The drive to the cutter of a gear hobbing machine turns several right-angled corners at 1:1, and this bevel gear sits on the shaft ends there. Its mates have 20 straight teeth of module 4, 18 mm wide. From the point where the axes cross, each shaft end reaches from 30 to 60 mm, is 25 mm in diameter and has an 8 x 7 x 25 mm key standing 3 mm proud. At 60 mm a ball bearing begins, which must take the gear's thrust on its inner ring only; that ring's face spans 30 to 40 mm diameter, or 35 to 47 mm at one place. The cutter's 240 N m comes through a 4:1 reduction, so the gear carries 60 N m, at up to 1,030 rpm and in oil. Four a machine means 480 a year.

With a 1:1 ratio and the mates given, the gear has 20 teeth of module 4 on a 45 degree cone, 80 mm in pitch diameter. What remains is to carry 60 N m and pass the thrust to the bearing.

At the teeth's mean radius of 33.6 mm the force is 60 / 0.0336 = 1.8 kN. Bending at the root is about 1,800 / (18 x 3.36 x 0.35) = 85 MPa, which is mild. Wear over long running decides the material: 20MnCr5, case hardened. The teeth are cut on a five-axis mill, which needs no special bevel cutter.

A 40 mm hub runs back to 60 mm from the crossing point. It meets the bearing's inner ring and stays off the outer one. It also lengthens the bore to 30 mm, so the whole key is used: 4.8 kN on 17 x 3 mm of flank is 94 MPa. The bore is ground after hardening, and a 1 mm fillet eases the hub's root.

CAD program (FreeCAD, mm):

```python
"""Bevel."""

import math
import FreeCAD as App
import Part
from FreeCAD import Vector

O, X, Z = Vector(0, 0, 0), Vector(1, 0, 0), Vector(0, 0, 1)
BEVEL_BACKLASH = 0.2
KEYWAY_R = 0.6
HUB_ROOT = 1
ARBOR_D = 27
BEVEL_TEETH = 20
BEVEL = (4, 18, 60)


def sin(angle):
    return math.sin(math.radians(angle))


def cos(angle):
    return math.cos(math.radians(angle))


def line(a, b):
    return Part.LineSegment(a, b).toShape()


def arc(a, b, c):
    return Part.Arc(a, b, c).toShape()


def outline(points):
    """A flat face through corners (u, v) or (u, v, radius)."""
    corners = [Vector(p[0], p[1], 0) for p in points]
    count = len(points)
    rounded = []
    for i, p in enumerate(points):
        corner = corners[i]
        if len(p) == 2:
            rounded.append([corner])
            continue
        before = (corners[i - 1] - corner).normalize()
        after = (corners[(i + 1) % count] - corner).normalize()
        half = before.getAngle(after) / 2
        setback = p[2] / math.tan(half)
        middle = (before + after).normalize() * (p[2] / math.sin(half) - p[2])
        rounded.append([corner + before * setback, corner + middle, corner + after * setback])
    edges = []
    for i, corner in enumerate(rounded):
        if len(corner) == 3:
            edges.append(arc(*corner))
        edges.append(line(corner[-1], rounded[(i + 1) % count][0]))
    return Part.Face(Part.Wire(edges))


def turned(profile):
    """A profile of (radius, z) corners revolved about z."""
    return outline(profile).rotated(O, X, 90).revolve(O, Z, 360)


KEYS = {17: (5, 5, 3, 2.3), 22: (6, 6, 3.5, 2.8), 30: (8, 7, 4, 3.3), 38: (10, 8, 5, 3.3), 44: (12, 8, 5, 3.3), 50: (14, 9, 5.5, 3.8), 58: (16, 10, 6, 4.3)}


def key_size(d):
    if d == ARBOR_D:
        return 7, 7, 5, 2.8      # DIN 138, for cutters
    return KEYS[min(k for k in KEYS if round(d) <= k)]


def keyway_outline(d):
    width, _, _, depth = key_size(d)
    return [(0, -width / 2), (d / 2 + depth, -width / 2, KEYWAY_R), (d / 2 + depth, width / 2, KEYWAY_R), (0, width / 2)]


def keyed_bore(shape, d, z0, z1):
    bore = Part.makeCylinder(d / 2, z1 - z0, Vector(0, 0, z0))
    keyway = outline(keyway_outline(d)).translated(Z * z0).extrude(Z * (z1 - z0))
    return shape.cut(bore).cut(keyway).removeSplitter()


def gear_hub(d, face, end):
    """A hub on a gear's face, with a fillet at its root."""
    toe = d / 2 + 1.5 * HUB_ROOT
    return turned([(0, face - 1), (toe, face - 1), (toe, face), (d / 2, face, HUB_ROOT), (d / 2, end), (0, end)])


def half_tooth(module, teeth, r, backlash):
    """Half the angle that a 20 degree involute tooth fills at radius r."""
    base, inv = module * teeth / 2 * cos(20), lambda a: math.tan(a) - a
    return math.degrees((math.pi * module / 2 - backlash) / (module * teeth) + inv(math.radians(20)) - inv(math.acos(min(base / r, 1))))


def bevel_back(size):
    """How far a crown's back face lies from the apex."""
    return size[0] * (BEVEL_TEETH / 2 + 1.8 * sin(45))


def bevel_crown(size):
    """Straight mitre teeth on a body that lies above the cone's apex at the origin."""
    (module, face, _), teeth = size, BEVEL_TEETH
    r, cone, virtual = module * teeth / 2, module * teeth / 2 / cos(45), teeth / cos(45)
    inner = 1 - face / cone
    back = lambda h: (r + h * cos(45), r - h * sin(45))
    root, tip = back(-1.2 * module), back(module)
    gap = lambda h: 180 / teeth - half_tooth(module, virtual, cone + h, BEVEL_BACKLASH) / cos(45)
    heights = [module * f for f in (-1.2, -0.1, 1.15)]
    point = lambda h, side: Vector(back(h)[0], side * back(h)[0] * math.radians(gap(h)), back(h)[1])
    left, right = ([point(h, side) for h in heights] for side in (-1, 1))
    section = Part.Wire([arc(*left), line(left[2], right[2]), arc(*reversed(right)), line(right[0], left[0])])
    sections = [section.transformGeometry(App.Matrix(f, 0, 0, 0, 0, f, 0, 0, 0, 0, f, 0, 0, 0, 0, 1)) for f in (inner - 0.08, 1.06)]
    cutter = Part.makeLoft(sections, True, True)
    body = turned([(0, root[1] * inner), (root[0] * inner, root[1] * inner), (tip[0] * inner, tip[1] * inner), tip, back(-1.8 * module), (0, bevel_back(size))])
    return body.cut([cutter.rotated(O, Z, (k + 0.5) * 360 / teeth) for k in range(teeth)]).removeSplitter()


part = bevel_crown(BEVEL)
part = part.fuse(gear_hub(40, bevel_back(BEVEL), BEVEL[2])).removeSplitter()
part = keyed_bore(part, 25, 0, BEVEL[2])

result = part
Part.show(result)
```
